- Holds one middle bearing of a conveyor's drive shaft, out from a cross member.
- Datum: the middle of the cross member's underside, which is 50 wide. The member is a 50 × 50 × 6 tube with 9 mm corner radii, so 32 of that width is flat. Positive x points toward the shaft.
- The shaft's axis is at x = 145, 30 above the datum.
- Its pillow block stands on a pad 200 long, 48 wide and 25 thick. The pad's underside is 46 below the datum and runs from x = 45 to x = 245.
- The belts' near edges run 120 to either side of the hanger's middle plane.
- The belts pull the shaft toward the cross member with about 1.2 kN at this bearing. Shaft and pulleys add 0.3 kN down.
- It must keep the shaft in line with its outer bearings.
- 120 a year.

This is a short bracket loaded in its own plane, so a single upright plate does the job without ribs. I cut it by laser from 20 mm S235 and weld it under the cross member. The plate spans the full 50 mm, but only the 32 mm of flat between the tube's rounded corners counts as weld length.

It drops 46 to the pad's level, then reaches out to x = 245, the pad's far end, so the pad is supported along its whole length. The arm tapers from 45 deep at the root to 15 at the tip, as the bending does.

Where the arm leaves the neck it is 39 deep. The belt pull acts 96 above the middle of that section: 1,200 × 96 = 115 N m. On 20 × 39² / 6 = 5,100 mm³ that is 23 MPa. The low stress is deliberate, because the bracket's stiffness keeps the shaft in line.

The plate has no holes. The bearing's threads are in the pad, where the block can be shimmed.

CAD program (FreeCAD, mm):

```python
"""Pad hanger.

Drawn in the conveyor's coordinates: the brief's datum lies at x = -465, y = -184, and the shaft lies toward negative x. y points up, and the plate's thickness runs from z = 0 to z = 20.
"""

import FreeCAD as App
import Part
from FreeCAD import Vector

UCP208 = dict(bore=40, height=49, length=184, bolts=137, width=54, foot=18, bolt=12, slot=(21, 17), ring=53, barrel=49, screw=8)
SHIM = (40, 40, 2)  # under the pillow block at each bolt, changed to line up the shaft
SIDE_RAIL = (60, 80, 4)
BEARING_PAD = (200, 48, 25)
PAD_HANGER = (15, 45, 20)  # depth at its tip and at its root, and thickness
INFEED_S = (-610, 5850)
INFEED_PULLEY = 120
INFEED_H = -SIDE_RAIL[1] - BEARING_PAD[2] - UCP208["height"]
BED_RAIL, BED_CROSS, GUIDE_CROSS = (50, 40, 3), (50, 50, 3), (50, 50, 6)
BED_H = INFEED_H + INFEED_PULLEY / 2 - BED_RAIL[1] / 2
BED_CROSS_H = BED_H - (BED_RAIL[1] + BED_CROSS[1]) / 2
DROP_S = (-465, 5720)
SIDES = (-1, 1)
CROSS_UNDERSIDE = BED_CROSS_H - BED_CROSS[1] / 2
MIDDLE_PAD_H = INFEED_H - UCP208["height"] - SHIM[2] - BEARING_PAD[2]

(near, far), tip = [DROP_S[0] + side * GUIDE_CROSS[0] / 2 for side in SIDES], INFEED_S[0] - BEARING_PAD[0] / 2
points = [
    Vector(far, CROSS_UNDERSIDE, 0),
    Vector(near, CROSS_UNDERSIDE, 0),
    Vector(near, MIDDLE_PAD_H, 0),
    Vector(tip, MIDDLE_PAD_H, 0),
    Vector(tip, MIDDLE_PAD_H - PAD_HANGER[0], 0),
    Vector(far, MIDDLE_PAD_H - PAD_HANGER[1], 0),
]
hanger = Part.Face(Part.makePolygon(points + points[:1])).extrude(Vector(0, 0, PAD_HANGER[2]))

result = hanger
Part.show(result)
```
